Four push switches behind the sealed front of a panel controller are worked through this part, which must also keep water out at the keys (IP65). Taking the middle of the key row on the rear face of the case's front wall as datum, the wall is 2.5 mm thick with openings of 14.6 x 10.6 mm at x ±13 and ±39, pegs 2.5 mm across and 2.5 mm long stand behind it at x 0, ±26 and ±52, and the switches' tips end 1.5 mm behind it. The display's frame begins 18 mm above the row, a key should click at about 6 N under a fingertip, the air is at -10 to 56 °C, and 2,000 controllers are built a year.

Moving keys and a seal can be one piece if the material bends, so the keypad is injection moulded in TPU. A 112 x 23 x 1.5 mm sheet is bonded behind the wall and closes all four openings. It stays clear of the display's frame.

Each 14 x 10 mm key hangs in a web 3 mm wide and only 0.6 mm thick, which gives way under the finger while the rest of the sheet stays put. The click at about 6 N is an estimate, still to be tested.

The keys have 0.3 mm of play in their openings and stand 1.5 mm proud of the wall, so a finger finds them. They are hollow, with a 1.2 mm top, which avoids thick lumps that would sink. A rib across each hollow presses the switch. It stops 0.3 mm short of the tip, so that no switch is held down at rest.

Five 2.6 mm holes fit the pegs and place the sheet for bonding.

The part in FreeCAD (millimetres):

```python
"""Keypad."""

import math

import FreeCAD as App
import Part
from FreeCAD import Vector

CASE_WALL = 2.5
KEY_PITCH = 26
KEY_W = 14
KEY_H = 10
KEY_R = 2
KEY_PEG_D = 2.5
KEY_WEB, KEY_WEB_T, KEY_PLAY = 3, 0.6, 0.3  # a key clicks at about 6 N
KEY_XS, KEY_PEG_XS = [(k - 1.5) * KEY_PITCH for k in range(4)], [(k - 2) * KEY_PITCH for k in range(5)]
KEYPAD_W, KEYPAD_H, KEYPAD_T = 112, 23, 1.5
DRAFT = 1


def rect(z, w, h, r=0):
    x, y = w / 2 - r, h / 2 - r
    corners = [Vector(x, y, z), Vector(-x, y, z), Vector(-x, -y, z), Vector(x, -y, z)]
    if not r:
        return Part.makePolygon(corners + corners[:1])
    arcs = [Part.makeCircle(r, c, Vector(0, 0, 1), 90 * i, 90 * (i + 1)) for i, c in enumerate(corners)]
    edges = []
    for arc, following in zip(arcs, arcs[1:] + arcs[:1]):
        edges += [arc, Part.makeLine(arc.Vertexes[-1].Point, following.Vertexes[0].Point)]
    return Part.Wire(edges)


def drafted(z, w, h, amount, draft, spots=((0, 0),), r=0):
    """Extrusions that narrow away from their sketch, with true planes and cones for flanks."""
    inset = abs(amount) * math.tan(math.radians(draft))
    end = rect(z + amount, w - 2 * inset, h - 2 * inset, r - inset if r else 0)
    solid = Part.makeLoft([rect(z, w, h, r), end], True, True)
    return [solid.translated(Vector(x, y, 0)) for x, y in spots]


keys = [(x, 0) for x in KEY_XS]
pad = drafted(-KEYPAD_T, KEYPAD_W, KEYPAD_H, KEYPAD_T, DRAFT, r=3)[0]
pad = pad.cut(drafted(0, KEY_W + 2 * KEY_WEB, KEY_H + 2 * KEY_WEB, KEY_WEB_T - KEYPAD_T, 10, keys, r=KEY_R + KEY_WEB))  # each key hangs in a thin web
pad = pad.fuse(drafted(-KEYPAD_T, KEY_W, KEY_H, KEYPAD_T + CASE_WALL + 1.5, DRAFT, keys, r=KEY_R)).removeSplitter()
key_top = CASE_WALL + 1.5
pad = pad.makeFillet(0.8, [e for e in pad.Edges if e.CenterOfMass.z > key_top - 0.01])
pad = pad.cut(drafted(-KEYPAD_T, KEY_W - 2, KEY_H - 2, KEYPAD_T + CASE_WALL + 0.3, DRAFT, keys, r=1))
pad = pad.fuse(drafted(CASE_WALL + 0.5, 1.2, KEY_H - 1, KEY_PLAY - KEYPAD_T - CASE_WALL - 0.5, DRAFT, keys))  # a rib presses the switch
pad = pad.cut([Part.makeCylinder(KEY_PEG_D / 2 + 0.05, KEYPAD_T + 2, Vector(x, 0, -KEYPAD_T - 1)) for x in KEY_PEG_XS])

result = pad.removeSplitter()
Part.show(result)
```
